- Holds the rolling ball under the nose of a brick-built robot, and plugs into the brick above it.
- Datum: underside of that brick, on the ball's vertical axis. The floor lies 12.8 mm below.
- Ball: 12 mm acetal, resting on the floor, free to turn any way.
- Brick above: takes four studs at ±8 mm both ways, 9.4 mm wide and 4.5 mm high.
- A separate seat, 13.1 mm across and 3 mm thick, goes in over the ball, its shoulder flush with the datum. It must stay in for good.
- A plate begins 16.1 mm behind the axis and reaches 4 mm down.
- Load: about 2 N rolling, with knocks from falls off a desk.
- Children unplug the holder, and the ball must not come out.
- 5,000 a year.

The ball must roll freely yet never leave, so it goes in from above, through the side that is then closed.

The socket has a radius of 6.15 mm, 0.15 mm clear of the ball. Its mouth narrows to 11.1 mm, which a 12 mm ball can't pass. Seen from above the socket only gets narrower downward, so one plain pin in the mould forms it. The part is injection-moulded ABS, which also gives the studs their fit and can be welded.

The cup is 17.5 mm across, with 2.5 mm of wall beside the ball's middle. It ends 3.4 mm above the floor, with its edge rounded to 1 mm.

For the seat, the bore is 0.15 mm tight on each side over a height of 1.4 mm. Ultrasonic welding melts this band and shuts the holder permanently.

The flange is 31 mm square and 1.5 mm thick. It carries the four studs and stays 0.6 mm clear of the plate behind.

CAD program (build123d, mm):

```python
"""Castor holder."""

import functools
import math
from build123d import *

WALL = 1.5
DRAFT, HOUSING_DRAFT = 0.7, 1  # studs and cup; weld band in the seat's bore
SLOPE, HOUSING_SLOPE = math.tan(math.radians(DRAFT)), math.tan(math.radians(HOUSING_DRAFT))
PLAY = 0.2
SLIP = 0.3
LEAD_IN = 0.3
PITCH = 16
BRICK_H = 9.6
STUD, STUD_H = 9.4, 4.5  # across the flats of the octagon
STUD_BORE = 6.5  # takes the tube of a small-stud brick
WHEEL_D = 64
AXLE_Z = WHEEL_D / 2
BLOCK_H = 4 * BRICK_H
SHAFT_H = BLOCK_H / 2
BLOCK_Z = AXLE_Z - SHAFT_H
BALL_D = 12
CUP_D = 17.5
CUP_FLOOR = 3.4
CUP_EDGE = 1
FLANGE_W = 31
SOCKET_R = (BALL_D + SLIP) / 2
BALL_CENTRE = BALL_D / 2 - BLOCK_Z
SEAT_DEPTH = 3
SEAT_BORE = 13.1
WELD_H, WELD_BITE = 1.4, 0.15  # shear joint of the seat's ultrasonic weld: its height, and what melts on each side
UP = (Align.CENTER, Align.CENTER, Align.MIN)


def level(z):
    return Plane.XY.offset(z)


def row(count, pitch, middle=0):
    return [middle + (k - (count - 1) / 2) * pitch for k in range(count)]


def stud_places(grid, y=0):
    return [(u, v) for u in row(grid[0], PITCH) for v in row(grid[1], PITCH, y)]


def octagon(flats):
    RegularPolygon(flats / 2, 8, major_radius=False, rotation=22.5)


@functools.cache
def stud():
    with BuildPart() as part:
        with BuildSketch():
            octagon(STUD)
        extrude(amount=STUD_H, taper=DRAFT)
        chamfer(part.edges().group_by(Axis.Z)[-1], LEAD_IN)
        Cone(STUD_BORE / 2 - STUD_H * SLOPE, STUD_BORE / 2, STUD_H, align=UP, mode=Mode.SUBTRACT)
    return part.part


bottom = CUP_FLOOR - BLOCK_Z
with BuildPart() as holder:
    with BuildSketch():
        RectangleRounded(FLANGE_W, FLANGE_W, 1)
    extrude(amount=-WALL)
    with BuildSketch(level(-WALL)):
        Circle(CUP_D / 2)
    extrude(amount=bottom + WALL, taper=DRAFT)
    fillet(holder.edges().group_by(Axis.Z)[0], CUP_EDGE)
    with Locations(*stud_places((2, 2))):
        add(stud())
    mouth, bore, step = math.sqrt(SOCKET_R**2 - (bottom - BALL_CENTRE) ** 2), SEAT_BORE / 2, WELD_H - SEAT_DEPTH
    weld = [(bore - WELD_BITE, -SEAT_DEPTH), (bore - WELD_BITE + WELD_H * HOUSING_SLOPE, step), (bore + PLAY / 8, step + WELD_BITE)]
    with BuildSketch(Plane.XZ):  # the ball drops in from above and can't pass the mouth
        with BuildLine():
            lip = RadiusArc((mouth, bottom), (SOCKET_R, BALL_CENTRE), -SOCKET_R)
            Polyline(lip @ 1, (SOCKET_R + PLAY / 4, -SEAT_DEPTH), *weld, (bore + PLAY / 4, 0), (0, 0), (0, bottom), lip @ 0)
        make_face()
    revolve(axis=Axis.Z, mode=Mode.SUBTRACT)

result = holder.part
```
